A bundle of cables, 31 mm across, enters a closed electronics recess through the wall of a cast robot frame. Design the piece that closes the hole round the cable seal.

Datum is the machined outer face of the wall, at the hole's centre. The wall has a bore of 89.5 mm, 16 mm deep, and three M6 threads, evenly spaced on a 106 mm circle. The face is machined 124 mm across. The cable seal is bought: a split rubber plug for a 56 mm bore, 18 mm long, with a clamp plate at each end, the outer one 64 mm across. It swells against its bore when tightened. The joint to the wall must hold to IP67 under hosing. There is no other load. Yearly need: 400.

Every surface here is round, so the cover is turned from 6061-T6 bar, drilled and painted. Aluminium is strong enough for a piece that only holds a rubber plug.

A spigot of 89.4 mm enters the wall by 15 mm and centres the cover. With the 5 mm flange this makes a 56 mm bore 20 mm long, which supports the whole 18 mm plug.

The seal to the wall is an O-ring of 3 mm cord in a groove on the spigot. The groove's floor is 84.7 mm across, so the cord has (89.5 - 84.7) / 2 = 2.4 mm of room and is squeezed by a fifth. The squeeze doesn't depend on how hard the screws are tightened, and the screw holes lie outside the seal. The flange is 120 mm across and stays on the machined face.

The part in CadQuery (millimetres):

```python
"""Entry cover."""

import cadquery as cq

LEAD_IN = 0.8
CLEAR = {3: 3.2, 5: 5.5, 6: 6.6, 8: 9, 10: 11, 12: 13.5, 16: 17.5, 20: 24, 24: 28}
ENTRY_D = 120
ENTRY_T = 5
ENTRY_RING = (106, 3, 6)  # a circle of screws: pcd, count, size
ENTRY_SPIGOT, ENTRY_HOLE, ENTRY_GROOVE = (89.5, 15), 56, (84.7, -7, 4)  # for an 84.5 x 3 O-ring

spigot_r, spigot_end = (ENTRY_SPIGOT[0] - 0.1) / 2, -ENTRY_SPIGOT[1]
flange_r, bore_r = ENTRY_D / 2, ENTRY_HOLE / 2

# The profile of the cover, chamfered at both ends
ENTRY_COVER = [
    (spigot_r - LEAD_IN, spigot_end),
    (spigot_r, spigot_end + LEAD_IN),
    (spigot_r, 0),
    (flange_r, 0),
    (flange_r, ENTRY_T - LEAD_IN),
    (flange_r - LEAD_IN, ENTRY_T),
    (bore_r + LEAD_IN, ENTRY_T),
    (bore_r, ENTRY_T - LEAD_IN),
    (bore_r, spigot_end + LEAD_IN),
    (bore_r + LEAD_IN, spigot_end),
]

cover = cq.Workplane("XZ").polyline(ENTRY_COVER).close().revolve(360, (0, 0), (0, 1))

d, z, wide = ENTRY_GROOVE
groove = cq.Workplane("XY", origin=(0, 0, z)).circle(ENTRY_D / 2).circle(d / 2).extrude(wide)

pcd, count, size = ENTRY_RING
screws = (
    cq.Workplane("XY", origin=(0, 0, -1))
    .polarArray(pcd / 2, 180 / count, 360, count)
    .circle(CLEAR[size] / 2)
    .extrude(ENTRY_T + 2)
)

result = cover.cut(groove).cut(screws)
```
